The yoke is the middle of a toy stethoscope, where two springy ear bows and a cord come together. Take its centre as the datum; all three lie in one plane.

The bows are 5 mm nylon rods. They leave to the left and right, each tilted 15 degrees up from the horizontal. The last 12 mm of each is straight and has a 2 mm cross hole, square to that plane, 6 mm from the end. Glue doesn't hold on nylon. The cord is 4 mm braided cotton and leaves straight down.

Each of the three must withstand a 90 N pull, and the bows must not twist when a child spreads them. The yoke itself must not pass a 31.7 mm gauge. Annual quantity: 10,000.

Three sockets have to meet in one small body without breaking into each other. A turned beech disc, 40 mm across, takes them all 12 mm deep and still leaves 8 mm from each socket's floor to the centre. It is also too large for the gauge.

The bows' sockets are 5.1 mm and locked by 2 x 10 mm grooved steel pins through the rods' cross holes. The pins' holes lie 14 mm from the centre. They are drilled from below and stop 2 mm short of the top, so the face stays clean. Each pin has about 4.9 mm of its length in wood: 90/(4.9 x 2) = 9 MPa of bearing. It also stops the bow from twisting.

The cord is glued into a 4.1 mm socket, at 90/(π x 4 x 12) = 0.6 MPa.

The disc is 14 mm thick, which leaves over 4 mm above and below the bows. Edges are rounded by 1 mm. The outside is painted white, and the sockets stay bare.

CAD program (FreeCAD, mm):

```python
"""Stethoscope yoke, lying flat: its underside is z = 0, the brief's centre is at z = 7, and the brief's "up" is +Y."""

import math

import FreeCAD as App
import Part
from FreeCAD import Vector

EDGE = 1
GLUE = 0.1
DEEP_SOCKET = 12
CORD_D = 4
YOKE_D = 40
YOKE_H = 14
BOW_D = 5
BOW_SPLAY = 15
BOW_PIN_D, BOW_PIN_L = 2, 10  # ISO 8740 grooved pins, sunk from below, lock the bows in the yoke
ROOT_PIN, BOW_PIN_DEEP = (YOKE_D - DEEP_SOCKET) / 2, (YOKE_H + BOW_PIN_L) / 2


def billet(d, length, edge=EDGE):
    """A round body on z = 0 with rounded ends."""
    body = Part.makeCylinder(d / 2, length)
    rims = [e for e in body.Edges if isinstance(e.Curve, Part.Circle)]
    return body.makeFillet(edge, rims)


yoke = billet(YOKE_D, YOKE_H)
for angle, d in ((BOW_SPLAY, BOW_D), (180 - BOW_SPLAY, BOW_D), (-90, CORD_D)):
    socket = Part.makeCylinder(
        (d + GLUE) / 2,
        YOKE_D / 2,  # runs out past the rim
        Vector(YOKE_D / 2 - DEEP_SOCKET, 0, YOKE_H / 2),
        Vector(1, 0, 0),
    ).rotated(Vector(0, 0, 0), Vector(0, 0, 1), angle)
    yoke = yoke.cut(socket)

for angle in (BOW_SPLAY, 180 - BOW_SPLAY):
    a = math.radians(angle)
    pin = Part.makeCylinder(
        BOW_PIN_D / 2,
        BOW_PIN_DEEP,
        Vector(ROOT_PIN * math.cos(a), ROOT_PIN * math.sin(a), 0),
    )
    yoke = yoke.cut(pin)

result = yoke
Part.show(result)
```
